- Covers the battery in a toy quadcopter, guides it in from the tail, and keeps it off the wiring and screw heads above and beside it.
- Datum: craft centre, z up from the ground, tail toward +y, mm.
- Battery: soft pouch, 17 wide, top at z 17.5, from y −18.9 to 17.7. It slides along y and needs about 0.2 of play per side.
- Lower shell: ribs with inner faces at x ±9.55, at y −8.9 and −0.2. Steps at z 14 (y −8.9, 0.75 wide) and z 13 (y 8.3 to 9.2) support it from below.
- Canopy: stops at z 18.6, x ±8.3 and outward, y ±14 to ±14.75.
- Wires cross above z 19 between y −13 and 13, and above z 20 nearer the tail.
- Body wall inside: x ±8.7 at y −19.5.
- Falls from 1.5 m with the 8.8 g battery. 200,000 a year; every gram costs flight time.

A pouch cell must not rub on screw heads or solder joints, so this is a smooth roof with two side walls, all 0.75 mm thick. It is injection moulded in PP. Everything opens downward, so a plain two-plate mould does without slides.

The roof's underside is at z 17.85, 0.35 mm above the cell. The walls stand at x ±8.7, which gives 0.2 mm of play per side, and reach down to z 13 to rest on the rear steps. Notches in the walls drop over the steps at y −8.9 and fix the tray lengthwise. The canopy's stops close on the roof at z 18.6, so no screws are needed.

At the tail end, roof and walls flare by 30°, so the soft cell finds its way in. The roof narrows to x ±8.4 at the front to clear the body. Two slots of 24 × 3 mm save about 0.1 g.

CAD program (CadQuery, mm):

```python
"""Battery tray."""

from math import cos, radians, sin, tan
import cadquery as cq

SEAM = 18.6
DRAFT = 1
SHUT_OFF = 3
GAP = 0.1  # between mouldings
SIDE_X = 17.7
RIB = 0.75
CELL_W = 17
CELL_Y = -1.4
CELL_PLAY = 0.2
RAMP = 30
CRADLE_YS = (-8.9, -0.2)
KEEPER_Y = 14
TRAY_LOW, TRAY_NOTCH, TRAY_WALL_YS, TRAY_FLARE = 13, 1, (-14.5, 11.7), 1.5
TRAY_ROOF_YS, TRAY_END_X, TRAY_SLOT_X, TRAY_SLOT = (-19.5, 17.4), 8.4, 2.4, (24, 3)
LEAN = tan(radians(DRAFT))
BAY_X = CELL_W / 2 + CELL_PLAY
CRADLE_X, ROOF_Z, RAMP_RISE = BAY_X + RIB + GAP, SEAM - RIB, tan(radians(RAMP))


def polar(r, angle, about=(0, 0)):
    return about[0] + r * cos(radians(angle)), about[1] + r * sin(radians(angle))


def rib(x0, x1, y0, y1, z0, z1, draft=DRAFT / 2):
    """A block that has its size at z0 and widens toward z1."""
    grow = 2 * abs(z1 - z0) * tan(radians(draft))
    return (
        cq.Workplane("XY", origin=((x0 + x1) / 2, (y0 + y1) / 2, z0))
        .rect(abs(x1 - x0), abs(y1 - y0))
        .workplane(offset=z1 - z0)
        .rect(abs(x1 - x0) + grow, abs(y1 - y0) + grow)
        .loft(ruled=True)
    )


def beside(path, offset):
    """The line that runs parallel to a polyline, offset to its right."""
    ways = [(cq.Vector(b) - cq.Vector(a)).normalized() for a, b in zip(path, path[1:])]
    rights = [cq.Vector(w.y, -w.x) for w in (ways[0], *ways, ways[-1])]
    return [
        (cq.Vector(p) + (m + n) * (offset / (1 + m.dot(n)))).toTuple()[:2]
        for p, m, n in zip(path, rights, rights[1:])
    ]


def band(path, *levels):
    """A wall along a polyline, through levels of (z, right offset, left offset)."""
    wires = [
        cq.Wire.makePolygon(
            [cq.Vector(x, y, z) for x, y in [*beside(path, right), *beside(path, left)[::-1]]],
            close=True,
        )
        for z, right, left in levels
    ]
    return cq.Workplane(obj=cq.Solid.makeLoft(wires, True))


def along(a, b, distance):
    return (cq.Vector(a) + (cq.Vector(b) - cq.Vector(a)).normalized() * distance).toTuple()[:2]


TRAY_PATH = [
    *[(BAY_X + RIB / 2, y) for y in TRAY_WALL_YS],
    polar(2 * TRAY_FLARE, 90 - RAMP, (BAY_X + RIB / 2, TRAY_WALL_YS[1])),
]
ROOF_LINE = [
    (TRAY_ROOF_YS[0], ROOF_Z),
    (TRAY_ROOF_YS[1] - TRAY_FLARE, ROOF_Z),
    (TRAY_ROOF_YS[1], ROOF_Z + TRAY_FLARE * RAMP_RISE),
]


def tray_notches():
    """They sit over the front cradle's steps and fix the tray lengthwise."""
    y, r = CRADLE_YS[0], RIB / 2 + GAP
    notch = rib(BAY_X - GAP, CRADLE_X + GAP, y - r, y + r, TRAY_LOW + TRAY_NOTCH, TRAY_LOW - 1, 15)
    return notch.union(notch.mirror("YZ"))


def tray_span():
    """The stretch that the tray's side walls take; their ends lean for the core."""
    return rib(-SIDE_X, SIDE_X, TRAY_WALL_YS[0] + 0.6, TRAY_WALL_YS[1] + TRAY_FLARE - 0.5, TRAY_LOW, SEAM, SHUT_OFF)


def make_battery_tray():
    """Roof and side walls of the battery's bay, flared at the mouth; they keep the cell off the board, the leads and the screws."""
    (front, rear), (start, knee) = TRAY_ROOF_YS, TRAY_WALL_YS
    r, lean = RIB / 2, LEAN * (SEAM - TRAY_LOW) / 2
    plan = [
        (TRAY_END_X, front),
        (BAY_X + RIB - GAP, start),
        (BAY_X + RIB - GAP, knee),
        along(*TRAY_PATH[1:], TRAY_FLARE * 0.9),
        (BAY_X + RIB, KEEPER_Y + RIB),
        (TRAY_END_X, rear),
    ]
    wall = band(TRAY_PATH, (TRAY_LOW, r + lean, lean - r), (SEAM, r, -r)).intersect(tray_span())
    outline = (
        cq.Workplane("XY", origin=(0, 0, SEAM))
        .polyline([*plan, *[(-x, y) for x, y in plan[::-1]]])
        .close()
        .extrude(2, both=True)
    )
    slots = (
        cq.Workplane("XY", origin=(0, 0, SEAM))
        .pushPoints([(TRAY_SLOT_X, CELL_Y), (-TRAY_SLOT_X, CELL_Y)])
        .slot2D(*TRAY_SLOT, angle=90)
        .extrude(-RIB)
    )
    return (
        cq.Workplane("YZ")
        .polyline([*ROOF_LINE, *beside(ROOF_LINE, -RIB)[::-1]])
        .close()
        .extrude(SIDE_X, both=True)
        .intersect(outline)
        .union(wall)
        .union(wall.mirror("YZ"))
        .cut(slots)
        .cut(tray_notches())
    )


result = make_battery_tray()
```
